A toothed belt doubles the stroke of a robot's telescopic arm. It turns back at each end of the arm over a free-running wheel, which is this part.

- Belt: 20 mm wide, 2.7 mm thick overall, teeth inward. The two runs' toothed faces are 44 mm apart.
- Axle: fixed, with a 12 mm journal for two 6001 bearings (28 mm outside, 8 mm wide). A 16 mm collar keeps the bearings 10 mm apart.
- Room: a slot 30 mm wide in the housing, centred on the wheel.

The belt pulls on the wheel with up to 2,300 N plus its tension, and turns it at about 300 rpm, back and forth. The belt must not wander off. The wheel rides on the arm, so keep it light. We need 200 a year.

The belt only changes direction here and drives nothing, so the rim needs no teeth. A smooth 44 mm drum lets the belt run on its tooth tips and sets the two runs at their distance.

- **Flanges:** 48 mm across and 2 mm thick at both ends. They leave 22 mm for the 20 mm belt and end 0.7 mm below its back.
- **Width:** 26 mm, the two bearings plus the collar, which leaves 2 mm on each side in the slot.
- **Bearing seats:** one in each end, 0.02 mm under the bearing's size for a press fit. The 24 mm bore between them leaves a 2 mm shoulder behind each outer ring and clears the collar.

The 2,300 N splits into 1,150 N per bearing, and half of the tension's pull on the wheel comes on top. Even at about 2,360 N, the static rating of a 6001, the seat is pressed with only 2,360 / (28 × 8) = 10.5 N/mm², with 8 mm of metal between seat and drum. That lets the wheel be aluminium. It is turned from 6061 bar.

The model, in build123d:

```python
"""Idler."""

from build123d import *

BEARINGS = {6001: (12, 17.1, 28, 8), 6002: (15, 20.4, 32, 9), 6204: (20, 28.6, 47, 14)}  # bore, inner ring, outside, width
LEAD_IN = 0.5
PRESS = 0.02
JOURNAL = 0.01
SIDES = (-1, 1)
IDLER_R, IDLER_W, IDLER_FLANGE, IDLER_BORE = 22, 26, (48, 2), 24
ON_BASE = (Align.CENTER, Align.CENTER, Align.MIN)
CUT = Mode.SUBTRACT


def about(width, centre=0):
    return centre - width / 2, centre + width / 2


def fits(number, sliding=False):
    """A ball bearing's journal (k6), its seat in aluminium (N7, or H7 where the outer ring slides in) and its width."""
    bore, _, outside, width = BEARINGS[number]
    return bore + JOURNAL, outside + (JOURNAL if sliding else -PRESS), width


def barrel(d, z0, z1, mode=Mode.ADD, at=((0, 0),)):
    """Cylinders along Z, at points or places."""
    with Locations(*at), Locations((0, 0, (z0 + z1) / 2)):
        Cylinder(d / 2, abs(z1 - z0), mode=mode)


def lead_in(d, z, way, at=((0, 0),)):
    """The chamfer at the mouth of a bore that opens toward way along Z."""
    with Locations(*at), Locations(Pos(0, 0, z - way * LEAD_IN) * Rot(90 - 90 * way, 0, 0)):
        Cone(d / 2, d / 2 + LEAD_IN, LEAD_IN, align=ON_BASE, mode=CUT)


_, seat, width = fits(6001)
with BuildPart() as part:
    barrel(2 * IDLER_R, *about(IDLER_W))
    for side in SIDES:
        end = side * IDLER_W / 2
        barrel(IDLER_FLANGE[0], end, end - side * IDLER_FLANGE[1])
        barrel(seat, end, end - side * width, CUT)
        lead_in(seat, end, side)
    barrel(IDLER_BORE, *about(IDLER_W), CUT)

result = part.part
```
